Moving table of an air slide, 40 mm stroke, 5,000 a year. Datum: x from the centreline, y back from its front face, z from the machine base.

- It rides on a fixed rail 33 mm wide, top at z 29.5. Extended, the rail begins at y 41.5; the body floor lies at z 23.
- Guide: four rows of 2 mm balls at x ±16.6, z 25.05 and 27.75, returning at x ±20.2. Caps 7 mm long turn them.
- Work face at z 38: M5 at x ±20, y 19, 49 and 87; 6 mm dowels at x ±20, y 34.
- Base screws are reached at x 0, y 36.5 and 66.5, heads 8.5 mm.
- End plate: M5 at x ±20, z 33; 3 mm dowels at x ±11, z 33.7.
- Rear cover, on the rear face: M2 at x ±12, z 34.5.
- Stop block 20.5 mm long at y 70.75, x -24, on two M4. It brings 281 N steadily and 850 N in blows.
- A ball may see 260 N. Air is damp.

The balls need hard raceways and damp air needs stainless, so the whole table is 420. At 5,000 a year it is drop forged as a channel, which saves cutting the channel from solid. It is then milled, and the raceways are broached, induction hardened and form-ground.

The balls must stay on the rail when the table is extended. Two solid legs therefore run only from y 46.5 to 87.5, 41 mm, with 2.2 mm return holes behind the raceways. They hang to z 23.2, 0.2 mm off the body. The raceways are relieved by 0.005 mm over their last 5 mm, so balls take up load gradually.

The table is 94.5 × 50 mm. The M5 work threads are 5.5 mm deep, which keeps about 1 mm under the drill point above the open front. A seat 20.56 mm long on each side takes the stop block's blow on its end walls. Two 9.8 mm holes pass the base screws.

CAD program (build123d, mm):

```python
"""Table."""

import math
from build123d import *

STROKE = 40
SIDES = (1, -1)
LEAD_IN = 0.3
EDGE_BREAK = 0.2
PITCH = {2: 0.4, 2.5: 0.45, 3: 0.5, 4: 0.7, 5: 0.8, 6: 1, 10: 1}  # metric coarse; M10 is fine
DRILL_POINT = 140
MOUNT_Y = (33, 63)
ACCESS = 9.8
LOCATOR, LOCATOR_SLOT, LOCATOR_DEPTH = 6, 7, 6  # H7 hole and slot for ISO 8734 dowels
DOWEL_PRESS = 2.98
DOWEL_HOLE_DEPTH = 6
RAIL_WIDTH = 33
RAIL_TOP = 29.5
BALL = 2
ROW_Z, ROW_PITCH = 26.4, 2.7
ROWS_Z = [ROW_Z + row * ROW_PITCH / 2 for row in SIDES]
LOADED_X, RETURN_X = 16.6, 20.2
RACE_RADIUS = 0.52 * BALL
RACE_SHIFT = (RACE_RADIUS - BALL / 2) / math.sqrt(2)  # of an arc's centre from the ball's, across and upright
RACE_X, RACE_PITCH = LOADED_X - RACE_SHIFT, ROW_PITCH + 2 * RACE_SHIFT  # centres of the table's arcs
CROWN, CROWN_LENGTH, RUN_IN, RUN_IN_LENGTH = 0.005, 5, 0.06, 0.5  # relief at both ends of the table's raceways
CIRCUIT_Y, CIRCUIT_STRAIGHT = 67, 41  # the table's solid legs, from its front
LEG_ENDS = {e: CIRCUIT_Y + e * CIRCUIT_STRAIGHT / 2 for e in SIDES}
LEG_X, LEG_HEIGHT, LEG_ROOT = 23.3, 6.4, 0.5  # as high as the acetal return covers with their rims over and under the turns
LEG_TOP = ROW_Z + LEG_HEIGHT / 2
OPENING_TOP = 29.4  # ceiling of the table's open front, under the end plate's screws
TRACK, TRACK_LEAD = 2.2, 0.1  # return holes and turns
CHANNEL_X, CHANNEL_ROOF = RAIL_WIDTH / 2 + 0.25, RAIL_TOP + 0.4
COVER_TOP, COVER_NOSE, COVER_LENGTH, COVER_FIT = 32, 2.7, 5.5, 0.1  # return covers
COVER_TAB_X, COVER_TAB, COVER_CORNER = 14.5, 2.5, 1.5  # their tabs under the roof, and the corners of their seats
COVER_SCREW_X = 11.5
COVER_SCREW_OUT = 0.5
COVER_THREAD = 3.1
COVER_SEAT = 8.7  # the front cover drops in ahead of its place, and is pushed back against the legs
SMALL_SCREW = 2
TABLE_LENGTH = 94.5
TABLE_WIDTH = 50
TABLE_TOP = 38
TABLE_BOTTOM = ROW_Z - LEG_HEIGHT / 2
TABLE_Y = -43.5  # extended
TABLE_CORNER = 1
STRIP_WIDTH, STRIP_TOP = 30, 37.6
SKIRT_X, SKIRT_BOTTOM, SKIRT_TOP = 24.7, 24.5, 32.5
WORK_SCREW, WORK_THREAD, WORK_X = 5, 5.5, 20  # M5 holes for the work, depth
WORK_Y = (19, 49, 87)
WORK_LOCATOR_Y = 34
ACCESS_Y = tuple(y - TABLE_Y - STROKE for y in MOUNT_Y)
COVER_REACH = TABLE_LENGTH - LEG_ENDS[1]
TAIL_UPPER, TAIL_LOWER = ([(s * x, z) for s in SIDES] for x, z in ((12, 34.5), (21, 27.7)))  # the rear cover's screws: upper two into the table, lower two into the return cover
TAIL_THREAD = 3.1
PLATE_SCREW = 5
PLATE_SCREW_X = 20
PLATE_SCREW_Z = 33
PLATE_THREAD = 8
PLATE_DOWEL_X, PLATE_DOWEL_Z = 11, 33.7
BLOCK_LENGTH, BLOCK_Y = 20.5, 70.75  # on the table
BLOCK_SEAT = BLOCK_LENGTH + 0.06
BLOCK_SEAT_X = -24
BLOCK_SCREW = 4
BLOCK_SCREW_PITCH = 10
BLOCK_THREAD = 5.7
BLOCK_SCREW_Z = 33.5
DOWN = (0, 0, -1)
RIGHT = (1, 0, 0)
REAR = (0, 1, 0)
FRONT = (0, -1, 0)
ON_FLOOR = (Align.CENTER, Align.CENTER, Align.MIN)


def facing(point, way):
    """A place whose z axis points that way."""
    return Plane(point, x_dir=REAR if way[0] else RIGHT, z_dir=way).location


def both_sides(half):
    """A closed outline from the corners of its right half."""
    return half + [(-x, *rest) for x, *rest in reversed(half)]


def outline(corners):
    """A face through corners (u, v), or (u, v, radius) where they are rounded."""
    with BuildSketch() as sketch:
        with BuildLine():
            Polyline([corner[:2] for corner in corners], close=True)
        make_face()
        for u, v, radius in (corner for corner in corners if len(corner) == 3):
            fillet(sketch.vertices().sort_by_distance((u, v, 0))[0], radius)
    face = sketch.face()
    return face if face.normal_at().Z > 0 else -face


def turned(contour):
    """A solid of revolution about z from (diameter, z) corners."""
    with BuildPart() as part:
        with BuildSketch(Plane.XZ):
            add(outline([(d / 2, z) for d, z in contour]))
        revolve(axis=Axis.Z)
    return part.part


def point_of(d):
    return d / 2 / math.tan(math.radians(DRILL_POINT / 2))


def drilled(d, depth, lead=EDGE_BREAK, flat=False):
    """The room of a hole that goes down from z = 0, with a chamfered mouth."""
    mouth = [(d + 2 * lead, 0), (d, -lead)] if lead else [(d, 0)]
    return turned([(0, 0), *mouth, (d, -depth), (0, -depth - (0 if flat else point_of(d)))])


def tap_drill_depth(d, thread):
    return thread + 1.5 * PITCH[d] + 0.05


def tapped(d, thread, lead=EDGE_BREAK):
    """The room of a blind tapped hole: thread, run-out and drill point."""
    core, depth = d - PITCH[d], tap_drill_depth(d, thread)
    return turned([(0, 0), (d + 2 * lead, 0), (d, -lead), (d, -thread), (core, -thread), (core, -depth), (0, -depth - point_of(core))])


def slotted(width, length, depth):
    """The room of a locating slot along x, with a lead-in."""
    with BuildPart() as room:
        with BuildSketch():
            SlotOverall(length + 2 * LEAD_IN, width + 2 * LEAD_IN)
        extrude(amount=-depth)
        with BuildSketch(Plane.XY.offset(-LEAD_IN)):
            SlotOverall(length + 4 * LEAD_IN, width + 4 * LEAD_IN)
            SlotOverall(length, width, mode=Mode.SUBTRACT)
        extrude(amount=-depth, mode=Mode.SUBTRACT)
        chamfer(room.faces().filter_by(Plane.XY).sort_by(Axis.Z)[1].outer_wire().edges(), LEAD_IN - 0.01)
    return room.part


def channel_outline():
    """The rail's way through the table."""
    return both_sides([(CHANNEL_X, CHANNEL_ROOF, LEG_ROOT), (CHANNEL_X, TABLE_BOTTOM)])


RACES = [(s * RACE_X, ROW_Z + row * RACE_PITCH / 2) for s in SIDES for row in SIDES]
RETURN_HOLES = [(s * RETURN_X, z) for s in SIDES for z in ROWS_Z]
COVER_SCREWS = [(s * COVER_SCREW_X, LEG_ENDS[e] + e * COVER_SCREW_OUT) for e in (-1, 1) for s in SIDES]
BLOCK_SCREW_Y = [s * BLOCK_SCREW_PITCH / 2 for s in SIDES]


def raceway():
    """The room of one of the table's raceways, along z from its middle: crowned toward both ends, then a short run-in."""
    d, half = 2 * RACE_RADIUS, CIRCUIT_STRAIGHT / 2
    end = [(d, half - CROWN_LENGTH), (d + 2 * CROWN, half - RUN_IN_LENGTH), (d + 2 * RUN_IN, half), (0, half)]
    return turned([(d, -z) for d, z in reversed(end)] + end)


def end_reliefs():
    """Plans of what is cut away before and behind the legs, each with its ceiling: the open ends, and the return covers' seats."""
    plans = [(both_sides([(LEG_X, y, COVER_CORNER) for y in (LEG_ENDS[-1], -COVER_SEAT)]), OPENING_TOP)]
    for e, seat in ((-1, COVER_SEAT), (1, COVER_REACH + COVER_SEAT)):
        for ceiling, x, start, end in ((LEG_TOP, LEG_X, 0, seat), (COVER_TOP, LEG_X, COVER_NOSE - COVER_FIT, seat),
                                       (COVER_TOP, COVER_TAB_X + COVER_FIT / 2, -COVER_TAB - COVER_FIT, COVER_LENGTH)):
            plans.append((both_sides([(x, LEG_ENDS[e] + e * y, COVER_CORNER) for y in (start, end)]), ceiling))
    return plans


side = TABLE_WIDTH / 2
section = [(LEG_X, TABLE_BOTTOM), (LEG_X, SKIRT_BOTTOM), (SKIRT_X - LEAD_IN, SKIRT_BOTTOM), (SKIRT_X, SKIRT_BOTTOM + LEAD_IN), (SKIRT_X, SKIRT_TOP), (side, SKIRT_TOP),
           (side, TABLE_TOP, TABLE_CORNER), (STRIP_WIDTH / 2, TABLE_TOP), (STRIP_WIDTH / 2, STRIP_TOP)]
with BuildPart() as table:
    with BuildSketch(Plane.XZ):
        add(outline(both_sides(section)))
        add(outline(channel_outline()), mode=Mode.SUBTRACT)
    extrude(amount=-TABLE_LENGTH)
    # two solid legs carry the raceways, and the return holes behind them
    for plan, ceiling in end_reliefs():
        with BuildSketch(Plane.XY.offset(ceiling)):
            add(outline(plan))
        extrude(amount=-TABLE_TOP, mode=Mode.SUBTRACT)
    with Locations([facing((x, CIRCUIT_Y, z), REAR) for x, z in RACES]):
        add(raceway(), mode=Mode.SUBTRACT)
    with Locations([facing((x, y, z), (0, e, 0)) for x, z in RETURN_HOLES for e, y in LEG_ENDS.items()]):
        add(drilled(TRACK, CIRCUIT_STRAIGHT / 2, TRACK_LEAD), mode=Mode.SUBTRACT)
    with Locations([facing((x, y, COVER_TOP), DOWN) for x, y in COVER_SCREWS]):
        add(tapped(SMALL_SCREW, COVER_THREAD), mode=Mode.SUBTRACT)
    # working face
    with Locations([(s * WORK_X, y, TABLE_TOP) for s in SIDES for y in WORK_Y]):
        add(tapped(WORK_SCREW, WORK_THREAD, 0.1), mode=Mode.SUBTRACT)
    with Locations((-WORK_X, WORK_LOCATOR_Y, TABLE_TOP)):
        add(drilled(LOCATOR, LOCATOR_DEPTH, LEAD_IN, flat=True), mode=Mode.SUBTRACT)
    with Locations((WORK_X, WORK_LOCATOR_Y, TABLE_TOP)):
        add(slotted(LOCATOR, LOCATOR_SLOT, LOCATOR_DEPTH), mode=Mode.SUBTRACT)
    with Locations([(0, y, STRIP_TOP) for y in ACCESS_Y]):
        add(drilled(ACCESS, TABLE_TOP - TABLE_BOTTOM, flat=True), mode=Mode.SUBTRACT)
    # a seat for the stop block on either side
    with Locations([(s * side, BLOCK_Y, TABLE_BOTTOM) for s in SIDES]):
        Box(2 * (side + BLOCK_SEAT_X), BLOCK_SEAT, TABLE_TOP, align=ON_FLOOR, mode=Mode.SUBTRACT)
    with Locations([facing((-s * BLOCK_SEAT_X, BLOCK_Y + y, BLOCK_SCREW_Z), (s, 0, 0)) for s in SIDES for y in BLOCK_SCREW_Y]):
        add(tapped(BLOCK_SCREW, BLOCK_THREAD), mode=Mode.SUBTRACT)
    # ends
    with Locations([facing((s * PLATE_SCREW_X, 0, PLATE_SCREW_Z), FRONT) for s in SIDES]):
        add(tapped(PLATE_SCREW, PLATE_THREAD), mode=Mode.SUBTRACT)
    with Locations([facing((s * PLATE_DOWEL_X, 0, PLATE_DOWEL_Z), FRONT) for s in SIDES]):
        add(drilled(DOWEL_PRESS, DOWEL_HOLE_DEPTH, LEAD_IN), mode=Mode.SUBTRACT)
    with Locations([facing((x, TABLE_LENGTH, z), REAR) for x, z in TAIL_UPPER]):
        add(tapped(SMALL_SCREW, TAIL_THREAD), mode=Mode.SUBTRACT)

result = table.part
```
